A cabinet that is rolled up to a clean-room machine has a painted sheet tower with a vertical corner beside an open recess, which lies to the left of the tower as one faces it. We need an edge strip for that corner, to take the rubbing of hoses and hands and to give the face a visible lip 15 to 25 mm proud. Measured from the corner and from the strip's foot, the face has M4 threads 17 mm in, at heights of 28, 264, 294 and 836 mm; the strip may be up to 870 mm long. A welded shelf begins 32 mm from the corner. The screws have 8 mm heads. 120 a year.

The strip has to survive rubbing, so it is bare stainless steel with no paint to wear off. An angle gives both the cover and the lip from one bend, laser-cut from 2 mm sheet.

The leg on the face is 28 mm wide, which leaves 4 mm to the shelf. The other leg stands 20 mm out, in the middle of the range asked for. The length is 864 mm, so the end screws sit 28 mm from each end.

The four holes are 4.5 mm for M4. At 17 mm from the corner, an 8 mm head starts at 13 mm, well clear of the bend, which ends at 4 mm. The free edge is 11 mm from the hole's centre.

The laser leaves square edges and corners, and these can cut the hands and hoses that rub there. So the strip's four corners are cut to a radius of 5 mm, and the edges of its outline are rounded to 0.5 mm on both faces, while the blank is still flat.

CAD program (build123d, mm):

```python
"""Far light strip."""

from build123d import *

SHEET = 2
CLEAR = {4: 4.5, 6: 6.6, 8: 9, 12: 13.5}
CENTRE = [(0, 0)]


def span(size):
    return size if isinstance(size, tuple) else (-size / 2, size / 2)


def grid(us, vs):
    return [(u, v) for u in us for v in vs]


def shifted(points, places):
    return [(u + du, v + dv) for du, dv in places for u, v in points]


WIDTH = 1900
TOWER = 650
FAR_TOWER = WIDTH - TOWER
WALL = 2 * SHEET  # face frame and seat frame
POST = (30, 30, 2)
FAR_POST_Y = (FAR_TOWER + SHEET + POST[0] / 2, WIDTH - WALL - POST[0] / 2)
FAR_STRIP_Z = (792, 1656)
FAR_STRIP_SCREWS = grid(FAR_POST_Y[:1], (820, 1056, 1086, 1628))
STRIP_CORNER, STRIP_EDGE = 5, 0.5  # radii, for the hands and hoses that rub there


def boss(diameter, along, at=CENTRE, axis="Z", mode=Mode.ADD):
    start, end = span(along)
    mid = (start + end) / 2
    places = {"X": lambda y, z: Pos(mid, y, z) * Rot(0, 90, 0), "Y": lambda x, z: Pos(x, mid, z) * Rot(90, 0, 0), "Z": lambda x, y: Pos(x, y, mid)}
    with Locations(*[places[axis](*point) for point in at]):
        Cylinder(diameter / 2, end - start, mode=mode)


def drill(diameter, along, at=CENTRE, axis="Z"):
    boss(diameter, along, at, axis, Mode.SUBTRACT)


def fold(line, width, plane=Plane.XY, thick=SHEET, radii=None):
    """A strip folded along a line; its metal lies to the left. The inside radii are one thickness, unless they are given."""
    points = [Vector(*point) for point in line]
    lefts = [Vector(a.Y - b.Y, b.X - a.X).normalized() for a, b in zip(points, points[1:])]
    pairs = list(zip([lefts[0], *lefts], [*lefts, lefts[-1]]))
    others = [point + (a + b) * (thick / (1 + a.dot(b))) for point, (a, b) in zip(points, pairs)]
    start, end = span(width)
    with BuildSketch(plane.offset(start)) as section:
        Polygon(*points, *others[::-1], align=None)
        for point, other, (a, b), radius in zip(points[1:-1], others[1:], pairs[1:], radii or [thick] * len(line)):
            inner, outer = (other, point) if a.cross(b).Z > 0 else (point, other)
            fillet(section.vertices().sort_by_distance(inner)[0], radius)
            fillet(section.vertices().sort_by_distance(outer)[0], radius + thick)
    extrude(section.sketch, amount=end - start, dir=plane.z_dir)


with BuildPart() as piece:
    fold([(0, 28), (0, 0), (20, 0)], (0, FAR_STRIP_Z[1] - FAR_STRIP_Z[0]))
    fillet(piece.edges().sort_by(SortBy.LENGTH)[:4], STRIP_CORNER)  # the shortest edges are the corners, across the sheet
    fillet(piece.edges().filter_by(Axis.Z).group_by(Axis.X)[-1], STRIP_EDGE)  # from the lip it runs on round the whole outline
    drill(CLEAR[4], (0, SHEET), shifted(FAR_STRIP_SCREWS, [(-FAR_TOWER, -FAR_STRIP_Z[0])]), "X")

result = piece.part
```
